Design the internal gear that turns a conveyor drum. It sits in a cast iron end housing and is driven by a small pinion inside it. Measure from the ledge in the housing.

- Housing: bore 170 mm, 24 mm deep from the ledge to its open end. The ledge reaches inward to 147 mm diameter.
- Pinion: 15 teeth, module 2, 20°, spur, profile shift +0.2, tip circle 34.8 mm. Its axis is 54 mm from the drum's, and its teeth reach from -1 to 25 mm.
- Ratio: 4.6 to 1.
- Torque: 153 N m running, 306 N m at starting, both ways, at 90 rpm.
- The drum runs out slightly and shifts against the pinion under belt load; the teeth must not bind.
- Oil splash. 3,000 a year.

A ratio of 4.6 on 15 teeth gives 69 teeth, and (69 - 15) × 2 / 2 gives the 54 mm centres. The tooth force is 153 / 0.069 = 2,220 N, twice that at starting.

I use 42CrMo4, turned from hollow bar. The teeth run straight through, so a broach can cut them. Nitriding afterwards hardens them with little distortion, and only the outside is ground.

The ring fills the 24 mm seat and is 0.06 mm oversize for a press fit. I don't trust the press alone with a reversing torque, so three 6 mm holes on a 158 mm circle take pins into the ledge. Each pin carries 306 / 0.079 / 3 = 1,290 N at starting. The circle leaves 4 mm of steel between hole and tooth root, and 3 mm outside.

Each tooth is thinned by 0.14 mm to allow for run-out and shift. The tip circle is 135.5 mm, clear of the pinion's roots. Chamfers of 1 mm lead the ring into its seat.

CAD program (CadQuery, mm):

```python
"""Ring gear. Internal teeth"""

import math
import cadquery as cq

PRESSURE_ANGLE = 20
SECOND_MODULE = 2
SHIFT = 0.2
RING_TEETH = 69
RING_SEAT_D = 170
RING_FIT = 0.06
RING_TIP_D = 135.5
RING_W = 24
RING_CHAMFER = 1
RING_BACKLASH = 0.14  # off each of its teeth: room for the drum's run-out, and its shift under the belt
RING_PINS = 3
RING_PIN_CIRCLE = 158
RING_PIN = (6, 40)


def tan(degrees):
    return math.tan(math.radians(degrees))


def polar(radius, degrees):
    return radius * math.cos(math.radians(degrees)), radius * math.sin(math.radians(degrees))


def pitch_radius(module, teeth):
    return module * teeth / 2


def gear_outline(module, teeth, root, tip, shift, backlash):
    """Involute teeth in the plane square to the axis, the first one on +X."""
    pitch = pitch_radius(module, teeth)
    pressure = math.radians(PRESSURE_ANGLE)
    base = pitch * math.cos(pressure)
    at_base = (math.pi / 2 + 2 * shift * tan(PRESSURE_ANGLE)) / teeth - backlash / 2 / pitch + math.tan(pressure) - pressure
    first, last = (math.sqrt((radius / base) ** 2 - 1) for radius in (root, tip))
    rolls = [math.sqrt(first**2 + (last**2 - first**2) * (k / 5) ** 1.5) for k in range(6)]
    flank = [(base * math.hypot(1, roll), math.degrees(at_base - roll + math.atan(roll))) for roll in rolls]
    step, foot = 360 / teeth, flank[0][1]
    outline = cq.Workplane("XY").moveTo(*polar(root, -foot))
    for middle in (k * step for k in range(teeth)):
        rising, falling = ([polar(radius, middle + side * half) for radius, half in flank] for side in (-1, 1))
        outline = (
            outline.spline(rising[1:], includeCurrent=True)
            .threePointArc(polar(tip, middle), falling[-1])
            .spline(falling[-2::-1], includeCurrent=True)
            .threePointArc(polar(root, middle + step / 2), polar(root, middle + step - foot))
        )
    return outline.close()


def ring_gear_teeth():
    """The room inside the ring gear."""
    floor = pitch_radius(SECOND_MODULE, RING_TEETH) + SECOND_MODULE * (SHIFT + 1.25)
    return gear_outline(SECOND_MODULE, RING_TEETH, RING_TIP_D / 2, floor, shift=SHIFT, backlash=-RING_BACKLASH)


ring = (
    cq.Workplane("XY")
    .circle((RING_SEAT_D + RING_FIT) / 2)
    .extrude(RING_W)
    .edges("%CIRCLE")
    .chamfer(RING_CHAMFER)
    .cut(ring_gear_teeth().extrude(RING_W))
    .polarArray(RING_PIN_CIRCLE / 2, 0, 360, RING_PINS)
    .circle(RING_PIN[0] / 2)
    .cutBlind(RING_W)
)

result = ring
```
